- Links a crank to the lever of a lift shaft, and so raises one tonne.
- Datum: the crank pin's axis. The lever's pin lies 201 mm from it.
- Crank end: a bought spherical bearing, 25 bore, 42 outside, 20 wide, to be pressed in. It takes up errors of the crank's welded mount.
- Lever end: a 20 mm pin in a bought lined bush, 24 outside, 15 long, between two plates 17 mm apart.
- Load: 11.6 kN, pushing, while the crank turns 155° to and fro.
- Dust, no greasing.
- 500 a year.

The rod is a strut with two bearings, and its length sets how high the load stands at each crank angle. S355 plate of 15 mm fits the 17 mm fork with room for its coating, and matches the bush's length. I have it laser-cut, then bore both eyes in one set-up, so that their distance and direction come from the machine and not from the cut.

The bearing's seat is 42 M7, which is 41.975 to 42.000, and is drawn at the middle, 41.988 mm, with 10 mm of wall round it. A seat of 41.96, 0.04 tight on the 42 mm ring, would close the thin ring by over 0.02 on to a ball that may have no play to lose. Zinc in the bore would add to that, so I have the eyes bored after plating. The largest seat leaves the smallest ring 0.011 loose, so the ring goes in with retaining compound. The small eye has a 24 mm seat and 7 mm of wall. Both seats have a lead-in for pressing.

Between the eyes a 30 mm bar is enough: 11,600 / (30 × 15) = 26 MPa. Euler's load across its thickness is some 430 kN, so the bar would yield, at about 160, before it buckled. Fillets of 20 mm lead the bar into the eyes. The rod is zinc-plated.

The part in CadQuery (millimetres):

```python
"""Connecting rod."""

import cadquery as cq

THICK_T = 15
EYE_R = 19
ROD_BUSH_D = 24
ROD = 201
BALL_D = 42
BALL_SEAT = 41.988  # the middle of 42 M7, bored after plating
LEAD_IN = 0.5


def link(length, r1, r2, waist, thickness):
    """Two eyes, at the origin and along x, joined by a narrower bar."""
    bar = cq.Workplane("XY").rect(length, waist).extrude(thickness).translate((length / 2, 0, 0))
    return (
        cq.Workplane("XY")
        .circle(r1)
        .extrude(thickness)
        .union(cq.Workplane("XY").center(length, 0).circle(r2).extrude(thickness))
        .union(bar)
        .edges("|Z")
        .filter(lambda e: abs(abs(e.Center().y) - waist / 2) < 0.01)
        .fillet(20)
    )


def drill_seat(body, x, d, z):
    """Through hole at x, entered from z. Seats get a lead-in."""
    return (
        body.faces(">Z")
        .workplane(origin=(x, 0, z))
        .cskHole(d, d + 2 * LEAD_IN, 90)
    )


def make_connecting_rod():
    rod = link(ROD, BALL_D / 2 + 10, EYE_R, 30, THICK_T)
    rod = drill_seat(rod, 0, BALL_SEAT, THICK_T)
    return drill_seat(rod, ROD, ROD_BUSH_D, THICK_T)


result = make_connecting_rod()
```
